People look into a vacuum chamber through this disc, and it keeps their fingers and tools off a soft crystal window behind it. It sits in an aluminium ring.

Measured inward from the ring's outer face, the ring's bore is 47.8 mm for the first 3.4 mm, then 49.2 mm down to 7.6 mm. The disc goes in from behind, ends flush with the outer face and must be held in the wider bore without being squeezed when warm. The crystal starts at 10.7 mm; stay at least 2 mm away from it.

Someone may lean on it with 200 N. It sees 5 to 80 °C, and the ring grows by about 23 ppm/K. The clear view must be at least 42 mm. Make 300 a year.

Leaning hands and dropped tools favour polycarbonate over acrylic, which cracks more easily. The disc is routed from 6 mm sheet, so both faces keep the clear finish they were bought with. Outline and rebate are cut from one side.

The nose is 47.5 across and 3.4 long. It centres the disc in the ring with 0.15 mm of air a side. The collar behind it is 48.4 across and 2.6 thick: too large to pass out through the 47.8 bore, and with 0.4 mm round it for a bond of silicone.

Between 20 and 80 °C the disc outgrows the ring by 24.2 × 45 ppm × 60 K = 0.07 mm a side, a sixth of the bond line. A central push loads the bond with 200 / (π × 48.4 × 2.6) = 0.5 MPa; one at the rim nearly triples that, to 1.5 MPa. Common soft silicones tear at 1 to 2 MPa, and the ring has no stop behind the disc, so with one of those a lean at the rim could push it in towards the crystal. The bond is therefore a high-strength silicone adhesive that holds at least 3 MPa in lap shear on both polycarbonate and aluminium, twice the load at the rim. It is used with its primer, of a kind that doesn't craze polycarbonate, and cures to a rubber that still gives as the disc grows.

The back face ends 4.7 mm from the crystal. A 0.2 mm chamfer breaks the outer edge and leaves a view of 47.1 mm.

The part in OpenSCAD (millimetres):

```openscad
// Cover disc. z = 0 is its back face, towards the crystal; its outer face is at z = 6.

$fn = 180;

EDGE_BREAK = 0.2;
VIEW_D = 47.8;
LIP_T = 3.4;
DISC_D = 48.4;  // bonded all round: high-strength silicone on primer, at least 3 MPa in lap shear
DISC_T = 6;
NOSE_GAP = 0.15;  // dry; the nose centres the disc in the lip
DISC_NOSE_D = VIEW_D - 2 * NOSE_GAP;

module disc() {
    // A collar behind the ring's lip, and a nose that ends flush with the ring
    rotate_extrude()
        polygon([
            [0, 0],
            [DISC_D / 2, 0],
            [DISC_D / 2, DISC_T - LIP_T],
            [DISC_NOSE_D / 2, DISC_T - LIP_T],
            [DISC_NOSE_D / 2, DISC_T - EDGE_BREAK],
            [DISC_NOSE_D / 2 - EDGE_BREAK, DISC_T],
            [0, DISC_T]
        ]);
}

disc();
```
